Oil at up to 98 bar pushes this part along a 180 mm cylinder to close a steady rest, and back to open it. Lengths are from its front face, the rod's side.

- Rod: a shoulder with a flat from 52 to 66 mm diameter, then a 51.96 mm neck, 24 mm long, with an O-ring, then an M50x1.5 thread. The stub is 92 mm long and must also hold a 14 mm lock nut.
- Thrust: 249 kN forward; 212 kN of pull backward.
- Seals to fit: one piston seal 180 x 159 x 8 mm, two guide bands 180 x 177 x 15 mm.
- Travel is 285 mm. The part itself is the stop at both ends: against a flange in front, and behind against a floor with a 140 mm recess for the nut.
- It must be possible to screw it on tight.
- Ten a year.

Nearly the whole thrust passes through a narrow shoulder. With a 1.5 mm chamfer in the bore the contact runs from 55 to 66 mm: about 1,040 mm², or 240 MPa at 249 kN. That asks for 42CrMo4.

The piston is 70 mm long, which leaves 22 mm of stub for the nut. Its first 24 mm are bored to 52 mm, so the rod's neck centres it and the O-ring seals there. The M50x1.5 thread behind takes the backward pull.

The outside is 179.4 mm, so steel never touches the cylinder; the guide bands carry it. They sit either side of the seal, 39 mm between centres, to keep the piston straight. Rim, grooves and bore are turned in one chucking, so they run true.

Two 10 mm holes in the back, 104 mm apart, take a pin spanner. They fall inside the floor's recess, so the stop face stays whole.

The model, in OpenSCAD:

```openscad
// Piston.

$fn = 192;

eps = 0.01;
SIDES = [1, -1];
LEAD = 1.5;
BORE = 180;
PISTON_L = 70;
ROD_THREAD = 50;
NECK_D = 52;
NECK_L = 24;
// grooves: [start, width, floor diameter]
PISTON_SEAL = [-39, 8.2, 159];
PISTON_BANDS = [[-23, 15, 177], [-62, 15, 177]];

PISTON_D = BORE - 0.6;
// for a pin spanner
PIN_HOLE_Y = 52;
PIN_HOLE_D = 10;
PIN_HOLE_DEPTH = 12;

module ring(inside, outside, width) {
    difference() {
        cylinder(d = outside, h = width);
        translate([0, 0, -eps])
            cylinder(d = inside, h = width + 2 * eps);
    }
}

module groove(start, width, floor_d, mouth_d) {
    translate([0, 0, start])
        ring(min(floor_d, mouth_d), max(floor_d, mouth_d), width);
}

// Turned body with its bore, neck recess and chamfered rims
module body() {
    rotate_extrude()
        polygon([
            [ROD_THREAD / 2 + LEAD, -PISTON_L],
            [PISTON_D / 2 - LEAD, -PISTON_L],
            [PISTON_D / 2, -PISTON_L + LEAD],
            [PISTON_D / 2, -LEAD],
            [PISTON_D / 2 - LEAD, 0],
            [NECK_D / 2 + LEAD, 0],
            [NECK_D / 2, -LEAD],
            [NECK_D / 2, -NECK_L],
            [ROD_THREAD / 2, -NECK_L],
            [ROD_THREAD / 2, -PISTON_L + LEAD]
        ]);
}

module piston() {
    difference() {
        body();
        for (s = SIDES)
            translate([0, s * PIN_HOLE_Y, -PISTON_L - 1])
                cylinder(d = PIN_HOLE_D, h = PIN_HOLE_DEPTH + 1);
        for (seal = concat([PISTON_SEAL], PISTON_BANDS))
            groove(seal[0], seal[1], seal[2], BORE);
    }
}

piston();
```
